The electronics and battery of a worn lifting suit ride in a shallow sheet-metal case on the wearer's back. Design the lid that closes it against rain and grinding dust, and that a fitter can take off for service.

Datum: the plane of the case's rim.

- The case's mouth is 212 × 370 mm outside, before a powder coat of 0.06 mm. Its thin walls can spring outward slightly.
- A foam gasket, 8 mm wide and 3 mm thick, follows the rim's outer edge and should be squeezed to 2 mm.
- M4 clinch nuts sit in the two long walls, 9 mm below the rim, at mid-length and 150 mm to either side.
- Cable glands and a switch nut begin 27 mm below the rim.
- Low mass matters, since the wearer carries it.
- Quantity: five a year.

The nuts are in the side walls, so the lid needs a skirt that reaches over them. I make a folded tray of 1 mm 5052, cut by laser and powder coated. At this size it weighs about 0.28 kg; 1.5 mm sheet would add half as much again.

The tray is 214.4 × 372.4 mm outside, which leaves 0.2 mm to the bare case on each side. Two coats of 0.06 mm take up part of that, and the case's walls spring out to the lid as the screws tighten.

The skirt is 20 mm high over all. It ends 17 mm below the rim, past the screws and 10 mm short of the glands. The six 4.5 mm holes lie 12 mm from the lid's outer face: 1 mm of sheet, 2 mm of squeezed gasket and 9 mm down to the nuts. The folded corners stay open, because the gasket seals inside them.

The part in CadQuery (millimetres):

```python
"""Case lid, lying on its outer face at z = 0; z runs toward the case, whose rim lies at z = 3."""

import cadquery as cq

CLEAR = {3: 3.4, 4: 4.5, 5: 5.5, 6: 6.6, 8: 9}
SHEET_BEND = 1.5
LID_T = 1
CASE_W = 212
CASE_H = 370
CASE_D = 90
LID_RIM = 20
LID_PLAY = 0.2
LID_SCREWS = [(side, y) for side in (1, -1) for y in (-150, 0, 150)]
LID_SCREW_Z = CASE_D - 9
LID_GAP = 2
LID_TOP = CASE_D + LID_GAP + LID_T


def channel(plane, span, run, height, t):
    """A flat on z = 0 with a flange bent up at either end of its span."""
    out = span / 2
    bend = t + SHEET_BEND
    flat = out - bend
    return (
        cq.Workplane(plane)
        .moveTo(-out, height)
        .lineTo(-out, bend)
        .tangentArcPoint((-flat, 0), relative=False)
        .lineTo(flat, 0)
        .tangentArcPoint((out, bend), relative=False)
        .lineTo(out, height)
        .lineTo(out - t, height)
        .lineTo(out - t, bend)
        .tangentArcPoint((flat, t), relative=False)
        .lineTo(-flat, t)
        .tangentArcPoint((t - out, bend), relative=False)
        .lineTo(t - out, height)
        .close()
        .extrude(run / 2, both=True)
    )


def tray(width, length, height, t):
    """A folded tray of these outside sizes."""
    x, y = width / 2 - t - SHEET_BEND, length / 2 - t - SHEET_BEND
    return channel("XZ", width, 2 * y, height, t).union(channel("YZ", length, 2 * x, height, t))


width, length = (size + 2 * (LID_T + LID_PLAY) for size in (CASE_W, CASE_H))
lid = tray(width, length, LID_RIM, LID_T)
for wall, y in LID_SCREWS:
    lid = lid.cut(
        cq.Workplane("YZ", origin=(wall * width / 2, y, LID_TOP - LID_SCREW_Z))
        .circle(CLEAR[4] / 2)
        .extrude(LID_T, both=True)
    )

result = lid
```
